Mechanics lift a boat's boxed battery out through a hatch, and need something on its lid to grasp.

Datum: the lid's top, midway between two of its screws.
- The two M3 screws stand 75 mm to each side, with 9 mm washers under their heads. They also clamp the lid's seal.
- The lid reaches 80.5 mm to each side.
- The hatch cover lies 46 mm above the lid.
- A strap buckle begins 24 mm from the line between the screws.
- The battery weighs 3.6 kg; allow three times that for a snatch, 106 N.
- It mustn't rattle, or cut a wet hand.
- Damp, salty air.
- One a battery, 200 a year.

A hinged handle would rattle and need its own fixings. Polyester webbing does neither: I cut it hot, which seals the ends, and put it under the two lid screws that are already there.

It is 20 mm wide and 1.5 mm thick, well clear of the buckle. Between the screws it runs in an arch longer than the straight distance, so it stands 21 mm off the lid along a top about 70 mm wide, where three fingers fit. That uses under half of the 46 mm headroom.

Each end lies flat for about 15 mm, the last 3.5 mm of it past the lid's edge, with a 3.4 mm hole 9 mm from its tip, and the washer spreads the clamping. In a snatch each end lifts about 53 N. Pulled tight, the webbing slopes at about 23 degrees, so it carries 53 / sin 23° = 136 N. Beside the hole 16.6 x 1.5 mm is left, so the stress is about 5.5 MPa.

The part in CadQuery (millimetres):

```python
"""Battery handle. Webbing that arches over the lid, under two of its screws."""

import math

import cadquery as cq

WEBBING = 1.5
TUB_SCREWS = [(x, side * 75) for x in (-120, -40, 40, 120) for side in (-1, 1)] + [(-137, 0), (137, 0)]
LIFT_X, LIFT_W, LIFT_R = -40, 20, 10
LIFT_SCREWS = [(x, y) for x, y in TUB_SCREWS if x == LIFT_X]
LIFT_PATH = [(84, 0), (66, 0), (36, 21)]  # half of the handle, from its end: across and up

end, foot, top = LIFT_PATH
slope = math.atan2(top[1] - foot[1], foot[0] - top[0])
miter = WEBBING / 2 * math.tan(slope / 2)  # the bends of the two faces lie this far to either side

upper = [(end[0], WEBBING)] + [(y + miter, z + WEBBING) for y, z in (foot, top)]
lower = [end] + [(y - miter, z) for y, z in (foot, top)]
outline = [(-y, z) for y, z in upper] + upper[::-1] + lower + [(-y, z) for y, z in lower[::-1]]

strap = (
    cq.Workplane("YZ")
    .polyline(outline)
    .close()
    .extrude(LIFT_W / 2, both=True)
    # inside of the bends, then outside
    .edges("|X and (not (<Z or >Z or <Y or >Y))")
    .fillet(LIFT_R)
    .edges("|X and (<Z or >Z) and (not (<Y or >Y))")
    .fillet(LIFT_R + WEBBING)
)

holes = (
    cq.Workplane("XY")
    .pushPoints([(0, y) for _, y in LIFT_SCREWS])
    .circle(3.4 / 2)
    .extrude(WEBBING, both=True)
)

result = strap.cut(holes)
```
